Carries a hob knob's push and turn down into a gas tap. Heights in mm from its lower end, at rest.
- It moves down 5 and turns 160 degrees. Abuse: 100 N, 2 N m.
- A push pin's 7.2 head bears on the lower end.
- A hardened 2.5 m6 cross pin, held at 2.25, drives the tap. Its axis is square to the flat for the knob, which sets the pointer.
- A reamed 7.0 neck guides it from 3.5 to 11.5.
- A loose disc, 1 thick with a 6.1 hole, rests at 16.5, held down by a DIN 6799 clip, size 5. At full push it lands on the neck, and the clip takes the load.
- A rubber lip seals on a 6.0 round at 21.4 to 22.
- The knob's spring clip grips a 6 x 4.6 D section from 28 to 36. The knob's socket ends at 40.
- 200,000 a year.

Sliding in a reamed neck, sealing and resisting corrosion suit brass; C260 also cold heads well, which pays at 200,000 a year. The groove, flat and cross hole follow.

The lower 16.5 mm is a 6.9 mm journal, with 0.1 mm of play in the neck. Above it the stem drops to 6 mm, and that step is the disc's seat. The clip's groove begins 1 mm higher, so disc and clip sit close together.

The flat starts at 27.5 mm. At full push the rubber lip touches the stem up to 27 mm, so it always runs on a full round. The stem ends at 40 mm with a chamfer for the knob.

The cross hole is 2.48 mm, a press fit for the pin.

In the groove, 5 mm in diameter, 2 N m gives 81 MPa in torsion, and in the flatted end about as much, which cold-worked brass carries.

CAD program (CadQuery, mm):

```python
"""Stem, upright as fitted. z = 0 is the tap body's top face, 7.5 mm below the stem's lower end."""

import cadquery as cq

STEM_D = 6
STEM_FLAT = 4.6
JOURNAL_D = 6.9
STEM_Z = 7.5
FLAT_Z = 35
STEM_TOP = 47.5
DISC_Z = 24
DISC_T = 1
CLIP_D, CLIP_T = 5, 0.7  # DIN 6799
LUG_D = 2.5
LUG_Z = 9.75
LUG_GRIP = 0.02

STEM = [(0, STEM_Z), (JOURNAL_D / 2 - 0.3, STEM_Z), (JOURNAL_D / 2, STEM_Z + 0.3), (JOURNAL_D / 2, DISC_Z), (STEM_D / 2, DISC_Z),
        (STEM_D / 2, STEM_TOP - 0.5), (STEM_D / 2 - 0.5, STEM_TOP), (0, STEM_TOP)]
CLIP_Z = DISC_Z + DISC_T

stem = cq.Workplane("XZ").polyline(STEM).close().revolve(360, (0, 0, 0), (0, 1, 0))

# groove for the clip that holds the disc on its shoulder
groove = (
    cq.Workplane("XY", origin=(0, 0, CLIP_Z))
    .circle(JOURNAL_D / 2)
    .circle(CLIP_D / 2)
    .extrude(CLIP_T + 0.05)
)
flat = cq.Workplane("XY", origin=(0, -STEM_FLAT, FLAT_Z)).box(
    2 * STEM_D, STEM_D, STEM_TOP, centered=(True, True, False)
)
lug_hole = (
    cq.Workplane("XZ", origin=(0, 0, LUG_Z))
    .circle((LUG_D - LUG_GRIP) / 2)
    .extrude(STEM_D, both=True)
)

result = stem.cut(groove).cut(flat).cut(lug_hole)
```
